Positions are from the disc's own centre, with x through the cranks.
- Job: two discs, opposed by half a turn, reduce crank speed 40 to 1 inside a robot joint. Each passes up to 1,029 N m.
- Outside: forty fixed 6 mm pins on a 66 mm radius round the joint's axis. The disc orbits that axis by 1.25 mm.
- At x = ±36: crank eccentrics of 24 mm carry bare 6 mm needles, 10 mm long in 11.8 mm cages. The disc is their outer track, under up to 25 kN.
- Through the disc, placed from the joint's axis: six 20 mm posts on a 42 mm radius, at ±90° and 42° either side, and a 26 mm pinion at the centre.
- Axial room: 24 mm for both discs, between flat hardened rings of 125 mm bore.
- Lost motion counts in microns. Greased.
- Quantity: 10,000 a year.

One pin pitch per crank turn calls for 39 lobes on 40 pins. As 39 is odd, the same piece turned half a turn serves as the opposite disc.

Needles and pins roll directly on it, so it is 16MnCr5, forged, milled, carburised and press quenched. The 36 mm crank bores are ground with both discs stacked, and the lobes are form ground from those bores. The profile leaves 0.001 mm on the driving flanks and 0.008 mm at tips and roots; 0.3 mm chamfers lead it between the pins.

Post holes of 23 mm leave 0.25 mm beyond the orbit, and the 30 mm centre hole 0.75 mm round the pinion. The thinnest bridge, between crank and post holes, is 2.7 mm, and 2.4 mm at the chamfered mouths: the price of fitting both.

At 11.9 mm thick, two discs leave 0.2 mm of end play. Inside 114 mm each face drops 0.25 mm, so only the rims rub.

The model, in build123d:

```python
"""Cycloid disc. Both discs are ground as one stack, and the rear one is fitted half a turn round."""

import math
from build123d import *

EDGE = 0.3  # broken edge
PINS = 40
LOBES = PINS - 1
PIN_CIRCLE_R = 66
PIN_D = 6
THROW = 1.25
PROFILE_OFFSET, PROFILE_SHIFT = -0.012, -0.02  # equidistant and radial correction of the lobes
LOBE_STATIONS = [k / 32 - 0.1 * math.sin(math.pi * k / 16) for k in range(33)]  # closer together in the roots
DISC_T = 11.9
DISC_WEB_D, DISC_RELIEF = 114, 0.25  # only the rims rub
POST_HOLE_D = 23
CRANK_R = 36
CRANK_SPOTS = [(CRANK_R, 0), (-CRANK_R, 0)]
NEEDLE_CAGE_D = 36
CENTRE_BORE_D = 30
POST_R = 42
POST_SPREAD = 42


def polar(radius, degrees):
    return radius * math.cos(math.radians(degrees)), radius * math.sin(math.radians(degrees))


SIDES = (90, 270)  # the two groups of posts lie square to the cranks
POST_SPOTS = [polar(POST_R, side + k * POST_SPREAD) for side in SIDES for k in (-1, 0, 1)]
ON_BASE = (Align.CENTER, Align.CENTER, Align.MIN)


def rims(builder, *places):
    """The circular edges at the given (diameter, level) places."""
    circles = builder.edges().filter_by(GeomType.CIRCLE)
    return [e for e in circles if any(abs(2 * e.radius - d) + abs(e.arc_center.Z - z) < 1e-4 for d, z in places)]


def from_above(spots, z):
    return Locations(*[Pos(x, y, z) for x, y in spots])


def from_below(spots, z):
    return Locations(*[Pos(x, y, z) * Rot(180, 0, 0) for x, y in spots])


def cycloid_point(lobe):
    """The disc's outline, so many lobes on from the root at +x: the path of a pin's centre, offset by the pin."""
    t, circle_r, pin_r = 2 * math.pi * lobe / LOBES, PIN_CIRCLE_R + PROFILE_SHIFT, PIN_D / 2 + PROFILE_OFFSET
    slow, fast = Vector(math.cos(t), math.sin(t)), Vector(math.cos(PINS * t), math.sin(PINS * t))
    point = slow * circle_r - fast * THROW - (slow * circle_r - fast * THROW * PINS).normalized() * pin_r
    return point.X, point.Y


# The lobes are form ground after hardening by an outside works, as the shop has no machine for it
with BuildPart() as disc:
    with BuildSketch(Plane.XY.rotated((0, 0, 90))):  # a root lies square to the cranks, at +y
        with BuildLine():
            for k in range(LOBES):
                Spline(*[cycloid_point(k + part) for part in LOBE_STATIONS])
        make_face()
    extrude(amount=DISC_T, dir=(0, 0, 1))
    chamfer(disc.edges().filter_by(GeomType.BSPLINE), EDGE)  # leads the lobes in between the pins
    for face in (from_below([(0, 0)], DISC_T), from_above([(0, 0)], 0)):
        with face:
            Cone(DISC_WEB_D / 2 + DISC_RELIEF, DISC_WEB_D / 2, DISC_RELIEF, align=ON_BASE, mode=Mode.SUBTRACT)
    Hole(CENTRE_BORE_D / 2)
    with Locations(*CRANK_SPOTS):
        Hole(NEEDLE_CAGE_D / 2)
    with Locations(*POST_SPOTS):
        Hole(POST_HOLE_D / 2)
    mouths = [(d, z) for d in (CENTRE_BORE_D, NEEDLE_CAGE_D) for z in (DISC_RELIEF, DISC_T - DISC_RELIEF)]
    chamfer(rims(disc, *mouths), EDGE)

result = disc.part
```
